A rehabilitation glove needs a label that can be read while the glove is worn, with room for a mark 15 mm across. The only free place is a soft air hose, 6 mm in diameter, which curves out behind a box on the cuff; the label has to hang on it without pinching it and without being threaded over its end, since the hose is already fitted. It is wiped with a damp cloth, and 30,000 are needed a year.

The hose is too narrow and too curved to print on, so the mark sits on a flag beside it. I cut flag and band as one piece from white PET film, 0.3 mm thick, which takes print and damp wiping.

- **Flag:** a disc 21 mm across, which leaves 3 mm round the mark and has no corners to catch.
- **Band:** 9 mm wide, narrower than the disc, so it follows the curved hose without creasing.
- **Wrap:** the band goes 300° round the hose and is glued to it. Its free end stops about 0.5 mm short of the flag, far less than the hose's 6 mm, so the band is sprung open by hand to go on from the side. It is rolled to 3.03 mm radius, and the hose's own radius is 3 mm, so it doesn't squeeze the bore.

The glued area is about 16 x 9 mm. The blank is flat, so one knife cuts it. Wrapped cold, the band wouldn't stay: its faces strain by 0.15 / 3.18 = 4.7%, about where PET yields, so much of the bend springs back and peels the free end off the soft hose. The band must therefore be set hot round a 6 mm pin first; then it is put on and glued by hand.

CAD program (build123d, mm):

```python
"""Tag."""

import math
from collections import namedtuple
from build123d import *

HOSE_D = 6
CLOTH_T = 1.5
TAG_D = 21
TAG_NECK = 9
TAG_REACH = 20
TAG_T = 0.3
TAG_R = HOSE_D / 2 + 0.03


def outline(corners):
    """A face through corners (x, y) or (x, y, radius)."""
    with BuildSketch() as face:
        with BuildLine():
            Polyline(*[c[:2] for c in corners], close=True)
        make_face()
        for x, y, *radius in corners:
            if radius:
                fillet(face.vertices().sort_by_distance((x, y, 0))[0], radius[0])
    return face.sketch


Fold = namedtuple("Fold", "line angle radius")
Cloth = namedtuple("Cloth", "corners thickness sides", defaults=((),))


def fold_width(angle, radius, thickness=CLOTH_T):
    return math.radians(angle) * (radius + thickness / 2)


def rolled(fold, thickness, share=1):
    """Takes the flat cloth that lies so far through a fold to its place."""
    outer, width = fold.radius + thickness, fold_width(fold.angle, fold.radius, thickness)
    return fold.line * Pos(0, 0, -outer) * Rot(0, fold.angle * share, 0) * Pos(-width * share, 0, outer) * fold.line.inverse()


def across(blank, fold, x):
    """From where to where the blank reaches along a fold, x beyond its line."""
    cut = blank.moved(fold.line.inverse()).intersect(Edge.make_line((x, -500), (x, 500)))
    ends = [v.Y for v in cut.vertices()]
    return min(ends), max(ends)


TAG_LOOP = fold_width(300, TAG_R, TAG_T)
TAG = Cloth([(-TAG_NECK / 2, -TAG_LOOP - 1), (TAG_NECK / 2, -TAG_LOOP - 1), (TAG_NECK / 2, TAG_REACH - math.sqrt(TAG_D ** 2 - TAG_NECK ** 2) / 2),
             *[(TAG_D / 2 / math.cos(math.radians(25)) * math.cos(math.radians(a)), TAG_REACH + TAG_D / 2 / math.cos(math.radians(25)) * math.sin(math.radians(a)), TAG_D / 2 - 0.5)
               for a in range(-35, 216, 50)], (-TAG_NECK / 2, TAG_REACH - math.sqrt(TAG_D ** 2 - TAG_NECK ** 2) / 2)], TAG_T, [[Fold(Rot(0, 0, -90), 300, TAG_R)]])
cloth = TAG

t, blank = cloth.thickness, outline(cloth.corners).face()
before = lambda face, fold: face.split(Plane(fold.line * Rot(0, 90, 0)), Keep.BOTTOM)
middle, parts = blank, []
for folds in cloth.sides:
    middle, rest, place = before(middle, folds[0]), blank, Location()
    for fold, following in zip(folds, [*folds[1:], None]):
        width, steps = fold_width(fold.angle, fold.radius, t), 16 if fold.angle > 120 else 8
        shares = [k / steps for k in range(steps + 1)]
        spans = [across(rest, fold, width * s) for s in shares]
        ribs = [Wire.make_polygon([(width * s, y, z) for y, z in ((a, 0), (b, 0), (b, -t), (a, -t))]).moved(place * rolled(fold, t, s) * fold.line)
                for s, (a, b) in zip(shares, spans)]
        if all(math.dist(span, spans[0]) < 1e-4 for span in spans):
            parts.append(Solid.revolve(Face(ribs[0]), fold.angle, Axis((0, 0, -fold.radius - t), (0, 1, 0)).located(place * fold.line)))
        else:
            parts.append(Solid.make_loft(ribs))
        place, rest = place * rolled(fold, t), rest.split(Plane(fold.line * Pos(width, 0, 0) * Rot(0, 90, 0)), Keep.TOP)
        parts.append(Solid.extrude(before(rest, following) if following else rest, (0, 0, -t)).moved(place))
with BuildPart() as part:
    extrude(middle, t, dir=(0, 0, -1))
    for flap in parts:
        add(flap)

result = part.part
```
